Three wedge belts drive a polisher's platen inside a sheet-metal guard. This part closes the guard's front end and supports its top. Positions in mm: x right and y rearward from the platen's axis, z up from the drive's base plate.

- Guard: inner faces of its walls at x 234.9 and 334.1; underside of its top at z 280, with the front edge at y 62.1.
- Top and outer wall are one unit of about 4.4 kg (0.29 m² of 1.9 mm steel). It draws out rearward for belt changes, while this part stays in place.
- One M4 screw comes down through the top at (322, 80).
- Base plate: M5 threads at (250, 46) and (302, 46), to be reached with the guard closed.
- Belts: their foremost point is at y 72.2, on a pulley centred at y 175, z 115.
- No finger may get past it to the belts.
- Dry drive bay; 40 a year.

The part needs a foot on the base plate, a wall in front of the belts and a ledge under the guard's top. One strip of 1.9 mm DC01 gives all three with two bends, as a Z. It is laser cut, folded and powder coated.

The wall's rear face stands at y = 64 mm, 8 mm ahead of the belts. The 30 mm foot points forward, out of the guard, so a key reaches its two screws while the guard is closed. The 30 mm ledge points rearward, under the top, and meets it at 280 mm.

The strip is 97.2 mm wide. That leaves 1 mm to each side wall: too little for a finger, but enough for the outer wall to slide past when the guard is drawn out.

The ledge has a 5.4 mm hole for a pressed-in M4 nut. The top's screw can then be undone from above, with nobody holding a nut inside.

The model, in CadQuery:

```python
"""Belt guard end. Closes the guard in front, and carries its top."""

import cadquery as cq

SHEET = 1.9  # this strip and the guard's walls; the inner bend radius is one thickness
BELT_GUARD_X = (233, 336)
BELT_GUARD_Y = (64, 735)
BELT_GUARD_H = 280
GUARD_BACK_X = BELT_GUARD_X[0] + SHEET
GUARD_END_FLANGE, GUARD_END_SCREWS, GUARD_TOP_SCREW = 30, [(250, 46), (302, 46)], (322, 80)
CLINCH_HOLE = 5.4  # for an M4 clinch nut
CLEAR = {4: 4.5, 5: 5.5, 6: 6.6, 8: 9, 10: 11, 12: 13.5, 16: 17.5}

front, lip = BELT_GUARD_Y[0], BELT_GUARD_H - SHEET
start, end = GUARD_BACK_X + 1, BELT_GUARD_X[1] - SHEET - 1

sheet = (
    cq.Workplane("YZ", origin=(start, 0, 0))
    .polyline([
        (front - GUARD_END_FLANGE, 0),
        (front, 0),
        (front, lip),
        (front + GUARD_END_FLANGE, lip),
        (front + GUARD_END_FLANGE, BELT_GUARD_H),
        (front - SHEET, BELT_GUARD_H),
        (front - SHEET, SHEET),
        (front - GUARD_END_FLANGE, SHEET),
    ])
    .close()
    .extrude(end - start)
)

# Bends: inner and outer corner of each
for y, z, radius in [
    (front - SHEET, SHEET, SHEET),
    (front, 0, 2 * SHEET),
    (front, lip, SHEET),
    (front - SHEET, BELT_GUARD_H, 2 * SHEET),
]:
    corner = cq.selectors.NearestToPointSelector(((start + end) / 2, y, z))
    sheet = sheet.edges(corner).fillet(radius)

end_holes = cq.Workplane("XY").pushPoints(GUARD_END_SCREWS).circle(CLEAR[5] / 2).extrude(SHEET)
top_hole = (
    cq.Workplane("XY", origin=(0, 0, lip))
    .pushPoints([GUARD_TOP_SCREW])
    .circle(CLINCH_HOLE / 2)
    .extrude(SHEET)
)

result = sheet.cut(end_holes).cut(top_hole)
```
